Please design the outer race of a ball bearing that slides on a 25 h6 rod. Datum: the rod's axis, at mid-length. It sits in a 40 H7 bore between a shoulder and a circlip; length 35 mm, 0 to -0.3.

Six rows of 3.5 mm balls, 60° apart, carry load over z = ±8 mm, up to 156 N a ball. They turn at z = ±12, reaching radius 16.7, and return unloaded on centres at radius 15.79, 25.5° clockwise of each row. The cage between is 29.6 mm long and mustn't turn; its six lobes, 33.2 mm across, have 4.85 mm radius sides centred at radius 12.74 on the return lines.

At each end a split ring, 0.76 mm thick and 37.1 mm free, has its inner face at z = 14.9 and holds 150 N outward. It closes to 35.6 mm. A rubber seal lies on it: body 35.4 mm, bead 36.7 mm, ending 0.8 mm above the ring. We need 100,000 a year.

Rolling contact at 156 N a ball calls for hardened bearing steel, 100Cr6. I turn it from tube, broach the channels, harden it, then grind the ends, outside and lands.

The lands are 32 mm across: the rod plus two balls. They are straight for 16 mm, then fall 0.03 mm over a 1.5 mm crown so that balls load gradually. A ramp opens to 34 mm, since turning balls reach 33.4 mm.

Six channels of 5 mm radius give returning balls 0.2 mm of room and key the cage's lobes with 0.15 mm of play. Their floors stay inside the 35.6 mm mouth, so the broach runs straight through.

The split ring gets a groove 37 mm across and 0.9 mm wide, with 1.5 mm of wall behind it. Next to it a 36.2 mm undercut takes the seal's bead and leaves a 0.4 mm steel ledge to hold the ring. Both ends are alike, with a rounded lead-in for the housing.

The model, in CadQuery:

```python
"""Sleeve."""

from math import atan2, degrees, hypot
import cadquery as cq

ROD_D = 25  # the balls run on a hardened rod, 25 h6
SLEEVE_D = 40  # h6, plain; it lies in a housing bore 40 H7, between a shoulder and a circlip DIN 472 40 x 1.75
LENGTH = 34.9  # ground inside the standard's 35 0/-0.3
BALL_D = 3.5
CIRCUITS = 6
TURN_R = 3.4
PITCH_R = (ROD_D + BALL_D) / 2
RETURN_ANGLE = -degrees(atan2(2 * TURN_R, PITCH_R))
RIM_WIDTH, RIM_HEIGHT, RIM_R = 1, 1.7, 1.2  # lead-in for the housing
MOUTH_D, MOUTH_CHAMFER = 35.6, 0.3
SHOULDER = 14.9  # from the middle to a snap ring
SNAP_GROOVE_D, SNAP_GROOVE_WIDTH = 37, 0.9  # takes the snap ring
UNDERCUT_D, UNDERCUT_WIDTH = 36.2, 0.9  # takes the seal's bead
LAND_D, LAND_LENGTH = ROD_D + 2 * BALL_D, 16  # raceways
CROWN_LENGTH, CROWN_DROP = 1.5, 0.03  # ground on at each end of a land, to load a ball gently
RAMP_D, RAMP_LENGTH = 34, 2  # room for the turns; beyond it a cone leads the empty retainer in
CHANNEL_R, CHANNEL_PLAY = 5, 0.2  # return channels
CHANNEL_CENTRE = hypot(PITCH_R, 2 * TURN_R) + BALL_D / 2 + CHANNEL_PLAY - CHANNEL_R
CROWN_END = LAND_LENGTH / 2 + CROWN_LENGTH
SNAP_LEDGE = SHOULDER + SNAP_GROOVE_WIDTH
SEAL_LEDGE = SNAP_LEDGE + UNDERCUT_WIDTH


def raceway():
    """Line of a land from its middle to the end of its crown, as (radius, z)."""
    return (
        cq.Workplane("XZ")
        .moveTo(LAND_D / 2, 0)
        .lineTo(LAND_D / 2, LAND_LENGTH / 2)
        .tangentArcPoint((LAND_D / 2 + CROWN_DROP, CROWN_END), relative=False)
    )


end, outside, mouth = LENGTH / 2, SLEEVE_D / 2, MOUTH_D / 2
sleeve = (
    raceway()
    .lineTo(RAMP_D / 2, CROWN_END + RAMP_LENGTH)
    .lineTo(mouth, SHOULDER)
    .lineTo(SNAP_GROOVE_D / 2, SHOULDER)
    .lineTo(SNAP_GROOVE_D / 2, SNAP_LEDGE)
    .lineTo(UNDERCUT_D / 2, SNAP_LEDGE)
    .lineTo(UNDERCUT_D / 2, SEAL_LEDGE)
    .lineTo(mouth, SEAL_LEDGE)
    .lineTo(mouth, end - MOUTH_CHAMFER)
    .lineTo(mouth + MOUTH_CHAMFER, end)
    .lineTo(outside - RIM_WIDTH, end)
    .lineTo(outside, end - RIM_HEIGHT)
    .lineTo(outside, 0)
    .close()
    .revolve(360, (0, 0, 0), (0, 1, 0))
    .faces(">Z")
    .edges(cq.selectors.RadiusNthSelector(-1))
    .fillet(RIM_R)
    .mirror("XY", union=True)
)
channels = (
    cq.Workplane("XY")
    .polarArray(CHANNEL_CENTRE, RETURN_ANGLE, 360, CIRCUITS)
    .circle(CHANNEL_R)
    .extrude(end, both=True)
)

result = sleeve.cut(channels)
```
